We need 40 a year of a removable end piece that closes a notch in the trailing edge of an unmanned aircraft's body and takes knocks there in handling and landing. From its seat on a block inside the tail, the notch runs 13.8 mm aft to the trailing edge and is 38.3 mm wide; its inside corners, of 3.2 mm radius, reach 0.85 mm aft of the seat and narrow it there to 38.07 mm; one M3 × 10 screw on the centreline enters the block and needs 6 mm of thread there. Measured from the screw's axis, the skins' outer faces at the seat are 4.2 mm above and 4.0 mm below, and the part works outdoors from -20 to +55 °C.

Knocks decide the material: I mill it from 6061-T6 bar in two set-ups and anodise it black. It is 38 mm wide, leaving 0.15 mm each side in the notch, and 13.8 mm long, so it ends flush with the trailing edge. At the seat the notch's corners leave only 0.03 mm each side, so the width may not come out over 38 mm.

At 11 mm high it stands more than 1 mm beyond both skins along the middle, so a blow there lands on metal before it reaches the sheet's edges. The upper corners are bevelled and all long edges have a 2 mm radius.

The screw passes a 3.4 mm hole. A 7 mm counterbore leaves a 4 mm seat, which gives the M3 × 10 its 6 mm of thread and sinks the 5.7 mm head well below the rear face. One screw holds the piece on, but the notch's sides alone don't keep it from turning: its radii and bevels leave it at most 38.23 mm across, so with the screw's play it could swing round between sides 38.3 mm apart, and the corners at the seat would catch it by less than 0.1 mm. So a 2 × 8 mm stainless steel pin stops it, 12 mm to the right of the screw as seen from behind. It is pressed into a hole 4 mm deep in the front face, which is reamed after anodising, and stands 4 mm into the block. There I ask the block's designer for a slot 2.1 mm high, 3 mm wide and 5 mm deep: a round hole would also fix the piece sideways, where the notch's corners leave it only 0.03 mm. Pin and screw then let it turn by little more than 1°.

CAD program (build123d, mm):

```python
"""Tail fitting. z runs aft along the screw's axis from its face on the tail block, and y is up; UP in the code means along z."""

from build123d import *

UP = (0, 0, 1)
CUT = Mode.SUBTRACT
TRIM_R = 3.2  # inside corners of the skins' cut-outs
TAIL_W, TAIL_L, TAIL_H, TAIL_SEAT = 38, 16, 11, 4
PIN_X, PIN_D, PIN_SINK = 12, 2, 4  # a pin pressed in beside the screw keeps the fitting from turning


def rod(at, way, d, length, mode=Mode.ADD):
    """A cylinder from a point along a direction."""
    with Locations(Plane(at, z_dir=way)):
        Cylinder(d / 2, length, align=(Align.CENTER, Align.CENTER, Align.MIN), mode=mode)


def outline(points, mode=Mode.ADD):
    """A polygon whose face looks up, whichever way its corners run."""
    area = sum(a[0] * b[1] - b[0] * a[1] for a, b in zip(points, [*points[1:], points[0]]))
    return Polygon(*(points if area > 0 else points[::-1]), align=None, mode=mode)


with BuildPart() as fitting:
    with BuildSketch() as section:
        outline([(-TAIL_W / 2, -TAIL_H / 2), (TAIL_W / 2, -TAIL_H / 2), (TAIL_W / 2, 1.5), (TAIL_W / 2 - 6, TAIL_H / 2), (6 - TAIL_W / 2, TAIL_H / 2), (-TAIL_W / 2, 1.5)])
        fillet(section.vertices(), 2)
    extrude(amount=TAIL_L - TRIM_R + 1)
    rod((0, 0, 0), UP, 3.4, 20, CUT)
    rod((0, 0, TAIL_SEAT), UP, 7, 20, CUT)
    rod((PIN_X, 0, 0), UP, PIN_D, PIN_SINK, CUT)

result = fitting.part
```
